- Fixes a thin steel tube, 57.15 outside and 1.6 thick, in the hollow shaft of a robot's shoulder. The tube keeps cables off parts that spin at 825 rpm.
- The tube is 212 long and is welded to this part at one end.
- Seat: a flat machined floor with a 58 hole for the tube and four M5 threads on a 78 circle.
- Larger screw heads around it leave a free circle of 176.
- The closest spinning bore is 62, about 200 from the seat, so the tube may lean by no more than 0.6°.
- Load: only the cables' drag as the joint turns 100°.
- 40 a year.

Squareness matters most here: the gap to the spinning bore is (62 − 57.15) / 2 = 2.4, some 200 away. So the part is a flat ring that seats on its whole face. Its 57.35 bore leaves the tube only 0.1 a side, which centres it. So thin a ring can't hold the tube upright, so it is set with a square for welding.

The outside is 94. That puts 5 of metal beyond the four 5.5 screw holes and stays well inside the free circle. Between the tube and the M5 heads about 6 remains, room for a weld and for the key.

3.04 sheet is thick enough to stay flat beside a 1.6 tube and to take the light drag of the cables. Laser cutting gives bore, outline and holes in one pass, so they are true to each other. S235 welds to the steel tube, and the pair is blackened.

The model, in OpenSCAD:

```openscad
// Cable tube flange.

$fn = 96;

eps = 0.5;

m5_clearance = 5.5;

cover_sheet = 3.04;
cable_tube_bolt_circle = 78;
cable_tube_bolts = 4;
cable_tube = 57.15;
cable_flange = 94;

module ring(circle, count, start = 0) {
    for (k = [0 : count - 1])
        rotate([0, 0, start + 360 * k / count])
            translate([circle / 2, 0, 0])
                children();
}

module cable_flange_outline() {
    difference() {
        circle(d = cable_flange, $fn = 192);
        circle(r = cable_tube / 2 + 0.1, $fn = 192);
    }
}

module cable_tube_flange() {
    difference() {
        linear_extrude(cover_sheet)
            cable_flange_outline();
        ring(cable_tube_bolt_circle, cable_tube_bolts, 45)
            translate([0, 0, -eps])
                cylinder(d = m5_clearance, h = cover_sheet + 2 * eps);
    }
}

cable_tube_flange();
```
